- Carries isolator, spring drive and control gear across a cabinet's rack. Built up outside, it goes in from the front as one unit.
- Datum: isolator's centre on the mounting face; x right, y up.
- Left upright, x = −355: 6.6 mm holes at y = −43 and 107, 28.8 behind the face. Right upright, x = 355: a bracket behind the plate has M6 threads at x = 332, same heights. The width varies by 3 either way.
- M6: isolator (±35 and ±105, ±53); drive (139.5 and 206.5, 96.3), (136 and 210, −52); earth bar x = −142, y = −18, 18, 48. M10: x = −142, y = −52, 70.5, 100.5.
- Light gear: rail (−325.5 and −200.5, 45); 3.2 kg transformer (290 ± 38, 45 ± 35); shroud (±114, 110).
- A steel screen stands on top at y = 127, screws at x = ±95, 20.3 behind the face.
- Cabinet back: 53.8 behind the face; screwed on last, from behind.
- Handle torque up to 33.5 N m (250 N at 134 mm). 600 a year.

A flat sheet some 700 mm long would shake each time the spring drive snaps over. So the plate is a channel: 1.9 mm galvanised steel, laser cut, with rims 40 mm deep folded back along top and bottom. They stop 13.8 mm short of the cabinet's back. The upper rim also gives the screen its seat at y = 127.

It is 705 mm long in an opening of 710, so it can be slid in with everything mounted. A folded flange bolts to the left upright. Its two bolts lie behind the plate, so they are put in from the rear before the cabinet's back goes on, and the back must come off again to free the unit. On the right, two slots of 12.6 × 6.6 mm let the plate follow the cabinet's true width by 3 mm each way. The handle's torque loads these ends little: 33.5 N m over 687 mm is 49 N.

Isolator, drive and earth bar get holes for pressed-in nuts, fifteen for M6 and three for M10, because the rear is out of reach once the cabinet's back is on. The light gear is held by tapping screws in plain pilot holes.

CAD program (build123d, mm):

```python
"""Switch plate."""

import math
from build123d import *

SKIN = 1.52
RACK = 1.9
CLEAR = {3: 3.4, 4: 4.5, 5: 5.5, 6: 6.6, 8: 9, 10: 11, 12: 13.5}  # clearance holes
PILOT = {3.5: 2.8, 4.2: 3.3, 4.8: 3.8, 6.3: 4.9}  # holes for tapping screws
CLINCH_HOLE = {4: 5.4, 6: 8.7, 8: 10.5, 10: 14, 12: 17}
DEPTH = 450
BODY_Y = 28  # front of the shell
BACK_Y = DEPTH - SKIN
RACK_X = 355  # half the clear opening
HANDLE_X = 173
HANDLE_Z = 1219
RACK_ROW = 25
FRONT_Y = BODY_Y + SKIN
RACK_Y = (FRONT_Y + RACK_ROW, BACK_Y - RACK_ROW)
RAIL_Y = 405
RAIL_END = 438
MEMBER_GAP, MEMBER_SLOT, BRACKET_X = 5, 12.6, 332  # rails and switch plate end short of the right upright; slots on their brackets take up 3 each way
BAR_T = 9.525
POLE_PITCH = 70
POST_H = 40
BAR_Y = RAIL_Y - POST_H - BAR_T  # front face
EARTH_X = -142
SWITCH_Z, SWITCH_PLATE_Y, SWITCH_BOLTS = 1118, (-68, 127), (-43, 107)  # the feeder's bolts lie 200 under the roof
SHELL_Y = 60
SHELL_H = 44
END_WALL = 14
SWITCH_Y = BAR_Y - BAR_T / 2 + SHELL_H  # front of the switch plate
NOTCH_Y = SHELL_Y - END_WALL / 2
SHELL_BOLTS = [((k - 1.5) * POLE_PITCH, s * NOTCH_Y) for k in range(4) for s in (-1, 1)]
AXIS_Y = HANDLE_Z - SWITCH_Z
CRANK_HALF = 11
CRANK_TURN, OVERRUN = 80, 8  # between the buffers; the pillars catch the crank so much further on
PILLAR_D = 15.875
STOP_R = 28
STOP_AT = Vector(CRANK_HALF + PILLAR_D / 2, -STOP_R).rotate(Axis.Z, CRANK_TURN / 2 + OVERRUN)
PILLARS = [(HANDLE_X + s * STOP_AT.X, AXIS_Y + STOP_AT.Y) for s in (-1, 1)] + [(HANDLE_X + s * 37, -52) for s in (-1, 1)]
SHROUD_X = 104
SHROUD_FOOT = 20
SHROUD_SCREWS = [(s * (SHROUD_X + SHROUD_FOOT / 2), y) for y in (110, 200) for s in (-1, 1)]
DIN_X = -263
DIN_SCREW = 62.5
TRUNK_Y = 415
SWITCH_PLATE_RIM = 40
SHROUD_BACK_SCREWS = [(s * 95, SWITCH_Y - TRUNK_Y) for s in (-1, 1)]
TRANSFORMER_X, GEAR_Y = 290, 45
TRANSFORMER_SCREWS = [(x, y) for x in (-38, 38) for y in (-35, 35)]
EARTH_BOLTS, EARTH_BONDS, EARTH_BAR_Y = (-18, 18, 48), (-52, -100), (-113, 113)  # M6, the last for the 0 V; M10 for shell and back
EARTH_LUGS = [EARTH_BAR_Y[1] - e for e in (12.5, 42.5)]  # DIN 43673 bar end 25
ADD, CUT = Mode.ADD, Mode.SUBTRACT
X, Y, Z = Vector(1, 0, 0), Vector(0, 1, 0), Vector(0, 0, 1)


def across(axis, at):
    """The sketch plane square to an axis; its coordinates are (y, z), (x, z) or (x, y)."""
    return {"X": Plane.YZ.offset(at), "Y": Plane.XZ.offset(-at), "Z": Plane.XY.offset(at)}[axis]


def push(sketch, axis, start, end, mode=ADD, taper=0):
    """Extrudes a sketch from start to end; a positive taper narrows it on the way."""
    way = {"X": X, "Y": Y, "Z": Z}[axis] * math.copysign(1, end - start)
    extrude([f if f.normal_at().dot(way) > 0 else -f for f in sketch.faces()], abs(end - start), dir=way, taper=taper, mode=mode)


def rounds(points, d, start, end, axis="Z", mode=ADD, taper=0):
    with BuildSketch(across(axis, start)) as circles:
        with Locations(*points):
            Circle(d / 2)
    push(circles.sketch, axis, start, end, mode, taper)


def holes(points, d, start, end, axis="Z", taper=0):
    rounds(points, d, start, end, axis, CUT, taper)


def pads(points, w, h, start, end, axis="Z", mode=ADD, r=0, taper=0):
    with BuildSketch(across(axis, start)) as shapes:
        with Locations(*points):
            RectangleRounded(w, h, r) if r else Rectangle(w, h)
    push(shapes.sketch, axis, start, end, mode, taper)


def block(x0, x1, y0, y1, z0, z1, mode=ADD):
    pads([((x0 + x1) / 2, (y0 + y1) / 2)], abs(x1 - x0), abs(y1 - y0), z0, z1, mode=mode)


def outline(plane, corners):
    """A closed sketch through corners (u, v) or (u, v, radius)."""
    with BuildSketch(plane) as shape:
        Polygon(*[c[:2] for c in corners], align=None)
        for u, v, r in (c for c in corners if len(c) > 2):
            fillet(shape.vertices().sort_by_distance((u, v, 0))[0], r)
    return shape.sketch


def flange(a, b, out, up, height, t, ears=0):
    """A square bend and its leg on the outer corner line a to b. The web ends 2 t short of that line; ears widen the leg at both ends."""
    a, b = Vector(a), Vector(b)
    along = (b - a).normalized()
    with BuildSketch(Plane(a, out, out.cross(up))) as bend:
        with Locations((-2 * t, 2 * t)):
            Circle(2 * t)
            Circle(t, mode=CUT)
        Rectangle(2 * t, 2 * t, align=(Align.MAX, Align.MIN), mode=Mode.INTERSECT)
    extrude(bend.sketch, (b - a).length, dir=along)
    leg = outline(Plane(a - along * ears, out, out.cross(up)), [(-t, 2 * t), (0, 2 * t), (0, height), (-t, height)])
    extrude(leg, (b - a).length + 2 * ears, dir=along)


def pan(x0, x1, y0, y1, t, left=0, right=0, near=0, far=0, up=Z, ears=0):
    """A sheet with its outer face on z = 0 and flanges of these heights; the sizes are outside ones."""
    a, b, c, d = x0 + 2 * t * bool(left), x1 - 2 * t * bool(right), y0 + 2 * t * bool(near), y1 - 2 * t * bool(far)
    block(a, b, c, d, 0, t * up.Z)
    for start, end, out, height in (((x0, c), (x0, d), -X, left), ((x1, c), (x1, d), X, right), ((a, y0), (b, y0), -Y, near), ((a, y1), (b, y1), Y, far)):
        if height:
            flange(start, end, out, up, height, t, ears)


def cross_member(face, low, high, rim, bolts):
    """A channel that is bolted to the left upright by its flange, and to a bracket on the right one through slots."""
    pan(-RACK_X, RACK_X - MEMBER_GAP, low, high, RACK, RAIL_END - face, 0, rim, rim, up=-Z)
    holes([(y, face - RACK_Y[1]) for y in bolts], CLEAR[6], -RACK_X, RACK - RACK_X, "X")
    with BuildSketch() as slots:
        with Locations(*[(BRACKET_X, y) for y in bolts]):
            SlotOverall(MEMBER_SLOT, CLEAR[6])
    push(slots.sketch, "Z", 0, -RACK, CUT)


def switch_plate_nuts():
    return {6: SHELL_BOLTS + PILLARS + [(EARTH_X, y) for y in EARTH_BOLTS], 10: [(EARTH_X, y) for y in (*EARTH_LUGS, EARTH_BONDS[0])]}


top = SWITCH_PLATE_Y[1]
with BuildPart() as plate:
    cross_member(SWITCH_Y, *SWITCH_PLATE_Y, SWITCH_PLATE_RIM, SWITCH_BOLTS)
    for d, spots in switch_plate_nuts().items():
        holes(spots, CLINCH_HOLE[d], -RACK, 0)
    holes([(DIN_X + s * DIN_SCREW, GEAR_Y) for s in (-1, 1)] + [(TRANSFORMER_X + x, GEAR_Y + y) for x, y in TRANSFORMER_SCREWS], PILOT[4.8], -RACK, 0)
    holes(SHROUD_SCREWS[:2], PILOT[4.2], -RACK, 0)
    holes(SHROUD_BACK_SCREWS, PILOT[4.8], top - RACK, top, "Y")

result = plate.part
```
